- Part of the brake in a 500 kg rope hoist: sits on the rear end of a two-pole motor's rotor and uses the stator's flux to pull a steel brake disc toward it.
- Datum: rotor axis and the rotor core's rear face. The core is 70.8 mm across, with 18 cage bars of 3.7 mm at 32.7 mm radius.
- Stator iron with a 72 mm bore runs on for 14 mm behind the datum.
- The disc's face, a ring of 56 to 70 mm diameter, waits 14.4 mm behind the datum. A 106 N spring holds it back.
- The aluminium cage is cast through the stack. Its end ring, 35 to 50 mm in diameter, lies inside the poles and must join all bars. Its head, 54 mm across, laps over the rear.
- Turns at 2500 rpm; 50 Hz flux at starting; up to 130 °C.
- 30,000 a year.

The stack must turn radial stator flux into an axial pull of more than 106 N. It is made of 28 stamped rings of 0.5 mm electrical steel, which keep eddy currents low at starting.

Eighteen slots, 3.9 mm wide, open into a 50 mm bore. That leaves teeth without a yoke: no iron in the stack leads the flux across the middle, so it leaves through the end faces: at the rear into the disc, at the front into the rotor core, which touches the stack and takes its share without any gap. About 950 mm² of tooth faces the disc, so 106 N takes √(2 × 4π×10⁻⁷ × 106 / 0.00095) = 0.53 T as the root mean square round the ring. The two-pole field is a wave, so its crest must reach 0.53 × √2 = 0.75 T. How much flux the core draws off is not worked out: the pull has to be measured on a trial motor before the stamping tool is made.

The slots also let the cast metal run from the bars to the end ring inside. A ring behind the poles would screen the gap.

A bridge of 0.75 mm closes each slot at the outside. Without it, every lamination would fall into 18 pieces.

The outside is ground to 70.8 mm, for a 0.6 mm air gap. From 55 mm diameter outward the rear face is ground 0.2 mm down, which leaves a nominal brake gap of 0.6 mm; a shim under the front bearing sets it exactly. The roots inside stay under the cage's head, which holds the stack.

CAD program (CadQuery, mm):

```python
"""Pole stack. Rotor teeth without a yoke: flux that enters them crosses the brake gap, and returns through the brake disc; the rotor core takes a share.
Origin on the axis, at the rear face before it is ground, 14 mm behind the core's rear face; Z points toward the core."""

from math import hypot
import cadquery as cq

CAST_ROUND = 1
STATOR_X = 97
STATOR_BORE = 72
ROTOR_X = 111
AIR_GAP = 0.6
BARS = 18
BAR_R = 32.7
POLE_LENGTH = ROTOR_X - STATOR_X
POLE_BORE = 50
POLE_SLOT = 3.9
POLE_FACE = (55, 0.2)  # inner diameter and depth of the face that is ground on the poles


def pole_stack(outside_d):
    return (
        make_ring(POLE_BORE, outside_d, POLE_LENGTH)
        .polarArray(POLE_BORE / 2, 0, 360, BARS)
        .slot2D(2 * BAR_R - POLE_BORE + POLE_SLOT, POLE_SLOT)
        .cutThruAll()
        .edges("|Z")
        .filter(lambda corner: abs(hypot(corner.Center().x, corner.Center().y) - POLE_BORE / 2) < 0.001)
        .fillet(CAST_ROUND)
    )


def make_ring(bore, outside, height):
    return cq.Workplane("XY").circle(outside / 2).circle(bore / 2).extrude(height)


poles = pole_stack(STATOR_BORE - 2 * AIR_GAP).cut(make_ring(POLE_FACE[0], STATOR_BORE, POLE_FACE[1]))

result = poles
```
